This is the lower deck of a four-rotor drone. It ties four arms together, carries the payload and passes battery current to four speed controllers. All positions are from the craft's centre; arms lie at 45, 135, 225 and 315 degrees.

- Each arm has two feet, ending 59.8 mm out. Their M2.5 threads, 4 mm deep, lie 55 mm out and 10.5 mm to each side.
- Screws are M2.5 x 6, with heads 4.5 mm across and 2.5 mm high. They must use the full thread.
- Each arm pulls outward with 74 N. The payload presses with up to 9 N.
- Current: 17 A steady, 72 A for ten seconds.
- 25 mm straps must hold equipment 28 mm wide at nose and tail, clear of the arms.
- M3 screws need adjustable places near the centre.
- The feet's faces are 15.9 mm above ground; keep 10 mm clear below everything.
- Outdoor use; 50,000 a year.

The deck has to be strong, insulating and able to carry 72 A. FR4 circuit board does all three, because the conductors can be etched onto it; that artwork is separate from the shape here. The board is drilled and routed.

Standard 1.6 mm stock lets a 6 mm screw reach 4.4 mm, past the full 4 mm thread. The heads end 15.9 - 1.6 - 2.5 = 11.8 mm above ground.

Eight 2.9 mm holes give the screws 0.2 mm of play all round. The diagonal edges lie 61.5 mm out, so the feet are fully covered and 5 mm of board remains outside each hole. Bearing stress is low: 74 / 2 / (2.5 x 1.6) = 9 MPa.

Tabs at nose and tail make the plate 180 mm long. Each has two 30 x 4.4 mm strap slots with 29.6 mm between them. Three 3.3 mm slots at the centre let M3 screws slide. Larger windows lie around them, and the two corners on one long side have 25 mm radii.

CAD program (build123d, mm):

```python
"""Bottom plate. x = y = 0 is the craft's centre, and z = 0 the plate's underside, 14.3 mm above ground.
+x is toward the nose; the battery lead comes in at +y."""

import math
from build123d import *

RED_ANGLES = (45, 315)
BLACK_ANGLES = (135, 225)
ARM_ANGLES = RED_ANGLES + BLACK_ANGLES
PLATE_THICKNESS = 1.6
FOOT_SCREW = (55, 10.5)
PLATE_HOLE_D = 2.9
BOTTOM_LENGTH, BATTERY_SIDE, PLAIN_SIDE = 180, 60, 58
TAB_HALF_WIDTH, TAB_CHAMFER = 29.2, 5.5
BOTTOM_REACH = 61.5
BOTTOM_EASE, BATTERY_SIDE_RADIUS, BOTTOM_CORNER = 2.5, 25, 1
MIDDLE_SLOT_LENGTHS, MIDDLE_SLOT_WIDTH, MIDDLE_SLOT_PITCH = (27.5, 38, 27.5), 3.3, 9
STRAP_SLOT, STRAP_SLOT_LENGTH, STRAP_SLOT_WIDTH = (69.4, 17), 30, 4.4
BOTTOM_WINDOW_LENGTH, BOTTOM_WINDOW_WIDTH, BOTTOM_WINDOW_CORNER = 32, 11.8, 2
CROSS_WINDOW_X, BATTERY_WINDOW_Y, PLAIN_WINDOW_Y = 45.3, 45.8, -41.6
FOOT_WINDOW_RADIUS, FOOT_WINDOW_LENGTH, FOOT_WINDOW_WIDTH = 49.2, 13.5, 9.6


def both_sides(*points):
    return [(x, side * y) for x, y in points for side in (1, -1)]


def round_the_frame(*points):
    """The places, on both sides of every arm, of points given on one side of one arm."""
    return [Rot(0, 0, angle) * Pos(point) for angle in ARM_ANGLES for point in both_sides(*points)]


FOOT_SCREWS = round_the_frame(FOOT_SCREW)


def bottom_outline():
    """An octagon with a tab fore and aft; its corners are eased, and rounded on the battery side."""
    diagonal, end = BOTTOM_REACH * math.sqrt(2), BOTTOM_LENGTH / 2
    ease = BOTTOM_EASE / math.sqrt(2)

    def eased(y, way):
        return [(diagonal - y + way * BOTTOM_EASE, y), (diagonal - y - way * ease, y + way * ease)]

    tab = [(end, TAB_HALF_WIDTH - TAB_CHAMFER), (end - TAB_CHAMFER, TAB_HALF_WIDTH), *eased(TAB_HALF_WIDTH, 1)]
    plain = [(x, -y) for x, y in [*eased(PLAIN_SIDE, -1), *tab[::-1]]]
    with BuildSketch() as outline:
        with BuildLine():
            FilletPolyline((0, -PLAIN_SIDE), *plain, *tab, (diagonal - BATTERY_SIDE, BATTERY_SIDE), (0, BATTERY_SIDE),
                           radius=[BOTTOM_CORNER] * (len(plain) + len(tab)) + [BATTERY_SIDE_RADIUS])
            mirror(about=Plane.YZ)
        make_face()
    return outline.sketch


def side_window(y):
    with BuildSketch() as window:
        with Locations((0, y)):
            RectangleRounded(BOTTOM_WINDOW_LENGTH, BOTTOM_WINDOW_WIDTH, BOTTOM_WINDOW_CORNER)
    return window.sketch


with BuildPart() as plate:
    extrude(bottom_outline(), PLATE_THICKNESS)
    for y in (BATTERY_WINDOW_Y, PLAIN_WINDOW_Y):
        extrude(side_window(y), PLATE_THICKNESS, mode=Mode.SUBTRACT)
    with BuildSketch():
        for row, length in zip((-1, 0, 1), MIDDLE_SLOT_LENGTHS):
            with Locations((0, row * MIDDLE_SLOT_PITCH)):
                SlotOverall(length, MIDDLE_SLOT_WIDTH)
        with GridLocations(2 * STRAP_SLOT[0], 2 * STRAP_SLOT[1], 2, 2):
            SlotOverall(STRAP_SLOT_LENGTH, STRAP_SLOT_WIDTH)
        with PolarLocations(CROSS_WINDOW_X, 2):
            RectangleRounded(BOTTOM_WINDOW_WIDTH, BOTTOM_WINDOW_LENGTH, BOTTOM_WINDOW_CORNER)
        with PolarLocations(FOOT_WINDOW_RADIUS, 4, 45):
            RectangleRounded(FOOT_WINDOW_LENGTH, FOOT_WINDOW_WIDTH, BOTTOM_CORNER)
    extrude(amount=PLATE_THICKNESS, mode=Mode.SUBTRACT)
    with Locations(*FOOT_SCREWS):
        Hole(PLATE_HOLE_D / 2)

result = plate.part
```
